Round the lens of a toy drone's silver camera there is a shallow ring-shaped recess. We want a dark dish in it, so that the lens looks larger and bright paint doesn't throw light toward the glass.

The recess has a flat floor, which is the datum for heights. Its outer wall is 25 mm across and 3 mm high. In the middle stands a round eye, 9.1 mm across at its foot and 2.5 mm high, with the lens ending inside it at 1.2 mm. The dish must not rise above the outer wall, where it would be scraped, nor into the lens's view.

It will be cemented in by hand. There is no load but a stray finger. Plan for 100,000 a year.

A small dark ring with no load is cheapest as a moulding in black ABS, left unpainted. It cements well.

It is 24.9 mm outside and 9.2 mm inside, so it drops into the recess with about 0.05 mm a side and needs no jig. The top slopes from a rim 2.5 mm high down to 1 mm beside the eye. The rim therefore stays 0.5 mm below the recess's wall, safe from scraping. Seen from the lens it rises only 1.3 mm in nearly 12 mm, far outside the view.

A solid ring would be 2.5 mm thick at the rim and 1 mm at the centre, and would sink as it cools. The underside is therefore hollowed to follow the slope, which leaves a wall of about 1 mm. It stands on a skirt at the outer edge and a narrow land at the inner one, and both take the cement. The mould parts at the skirt's foot, and the gate there is hidden once the ring is in place.

The part in CadQuery (millimetres):

```python
"""Lens hood."""

import cadquery as cq

WALL = 0.9
PLAY = 0.1  # on the diameter at the outer wall; a side from the eye's 9 mm top, which leaves about 0.05 at its wider foot
BEZEL_H = 3
HOOD_D = 25
EYE_D = 9


def turned(profile):
    """Revolves a polygon given in the XZ plane."""
    return cq.Workplane("XZ").polyline(profile).close().revolve(360, (0, 0, 0), (0, 1, 0))


outer, inner = HOOD_D / 2 - PLAY / 2, EYE_D / 2 + PLAY
hood = turned([(inner, 0), (inner + WALL, 0), (outer - WALL, 1.3), (outer - WALL + 0.05, 0), (outer, 0), (outer, BEZEL_H - 0.5),
               (outer - 0.6, BEZEL_H - 0.5), (inner + WALL, WALL + 0.1), (inner, WALL + 0.1)])

result = hood
```
